Design the side wall of a wheeled robot's body box; each robot has two, so 400 are needed a year, for use in rain and on gravel. It closes a folded bottom whose outside runs, from the middle and the ground, through x ±305 at z 120 and x ±358 at z 190 up to z 395, with 7 mm outer bend radii. A drive beam 550 × 98 mm lies on its outer face, centred at z 165, with M6 screws at x ±100 and ±262, z 135 and 195; through the wall at x ±192.5 pass motors 60 mm high and 80 mm wide over their plugs; around each, four M8 screw heads 13 mm across stand 8 mm out of the beam's inner face, 37 mm to either side of the axle and 18 mm above and below it; and each wheel brings 200 N upward and up to 145 N sideways at the ground. The lid's M5 screws come at x ±250 and ±335, z 348, two motor drivers hang inside on M4 screws at x ±175 and ±265, z 290, and an M5 earth screw sits low at one end.

The wall stays flat: 3 mm 5052, laser cut, the same sheet as the folded bottom it is welded to. Its outline follows that bottom's outside, including the 7 mm corners, so the seams lie flush.

Each motor window is 96 × 68 mm. That gives the motor and its plugs 8 mm at each side and 4 mm above and below, so a complete drive can be drawn out sideways. The M8 screw heads on the beam are the tightest at the sides, with 4.5 mm. The 98 mm beam covers the window, and 11 mm of wall remains under the window.

Three millimetres hold only three turns of an M6 thread. The beam and lid holes are therefore sized for pressed-in nuts, while the drivers and the earth screw get plain clearance holes.

Apart from the earth hole the plate is symmetrical, so the same piece serves both sides when turned end for end.

The part in CadQuery (millimetres):

```python
"""Chassis side, lying flat: x runs along the box from its middle, y is the height above the ground (the brief's z), and z runs outward from the inner face."""

import cadquery as cq

TYRE_D = 330
WHEELBASE = 385
AXLE_X, AXLE_Z = WHEELBASE / 2, TYRE_D / 2
SHEET, BEND_R = 3, 4
TUB_X = 358
TUB_BOTTOM = 120
TUB_TOP = 395
APRON_X, APRON_Z = 305, 190
LID_SCREWS = [(x, 348) for x in (-335, -250, 250, 335)]
EARTH_AT = (324, 164)
DRIVER_X = 220
DRIVER_Z = 290
DRIVER_PITCH = 90
BEAM_SCREWS = [(x, y) for x in (-262, -100, 100, 262) for y in (-30, 30)]
MOTOR_WINDOW = (96, 68)
CLEAR = {2: 2.4, 3: 3.4, 4: 4.5, 5: 5.5, 6: 6.6, 8: 9}
CLINCH = {4: (5.4, 7.9, 2), 5: (6.4, 8.7, 2), 6: (8.7, 11, 4)}  # shank, body and height


def tub_profile(top):
    return [(-TUB_X, top), (-TUB_X, APRON_Z), (-APRON_X, TUB_BOTTOM), (APRON_X, TUB_BOTTOM), (TUB_X, APRON_Z), (TUB_X, top)]


DRIVER_SCREWS = [(s * DRIVER_X + x, DRIVER_Z) for s in (-1, 1) for x in (-DRIVER_PITCH / 2, DRIVER_PITCH / 2)]

windows = (
    cq.Workplane("XY")
    .pushPoints([(-AXLE_X, AXLE_Z), (AXLE_X, AXLE_Z)])
    .rect(*MOTOR_WINDOW)
    .extrude(SHEET)
    .edges("|Z")
    .fillet(5)
)

side = (
    cq.Workplane("XY")
    .polyline(tub_profile(TUB_TOP))
    .close()
    .extrude(SHEET)
    .edges("|Z and (not >Y)")
    .fillet(BEND_R + SHEET)
    .cut(windows)
)

side = (
    side.faces(">Z")
    .workplane(origin=(0, 0, SHEET))
    .pushPoints([(x, AXLE_Z + y) for x, y in BEAM_SCREWS])
    .hole(CLINCH[6][0])
    .pushPoints(LID_SCREWS)
    .hole(CLINCH[5][0])
    .pushPoints(DRIVER_SCREWS)
    .hole(CLEAR[4])
    .pushPoints([EARTH_AT])
    .hole(CLEAR[5])
)

result = side
```
